The air valves of a lifting arm sit in a box on the column's front, 200 mm wide and 280 high outside. Its frame is a back plate and a front rim, each 196 x 276 mm; the box stands out 248 mm from the column to the back of the lid. Wanted is the piece that closes the top and one side. A second piece closes the bottom and the other side, and meets it at two opposite corners. It joins both frames and its partner, and carries only itself and the lid, as the valves hang on the back plate. It keeps out dust and knocks. 40 boxes a year.

Frames of 196 x 276 mm inside a 200 x 280 mm outline leave 2 mm for the sheet, which is stiff enough for a cover that carries no valves. DC01 folds cleanly and takes a powder coat.

One bend makes top and side from a single blank. A wrap round all four sides would close on itself in the press brake; an L doesn't, and it leaves the box open while the frames are set in.

The top spans the full 200 mm. The side runs down from it and stops 2 mm short of the box's lower edge, where the partner's bottom passes beneath. Each piece thus laps the other's end at one corner, and both seams can be welded from outside.

The inside bend radius is 2 mm, equal to the sheet, and suits the frames' rounded corners. The length is 248 mm, so the sheet ends level with the front rim and the lid lies on both.

CAD program (CadQuery, mm):

```python
"""Box shell. One side and the top. Origin in the middle of the box's back, on the column's face; y points up, z toward the lid."""

import cadquery as cq

BOX_L = 250
BOX_H = 280
BOX_W = 200
BOX_T = 2

w, h = BOX_W / 2, BOX_H / 2
shell = (
    cq.Workplane("XY")
    .moveTo(-w, -h + BOX_T)
    .lineTo(-w + BOX_T, -h + BOX_T)
    .lineTo(-w + BOX_T, h - 2 * BOX_T)
    .tangentArcPoint((-w + 2 * BOX_T, h - BOX_T), relative=False)
    .lineTo(w, h - BOX_T)
    .lineTo(w, h)
    .lineTo(-w + 2 * BOX_T, h)
    .tangentArcPoint((-w, h - 2 * BOX_T), relative=False)
    .close()
    .extrude(BOX_L - BOX_T)
)

result = shell
```
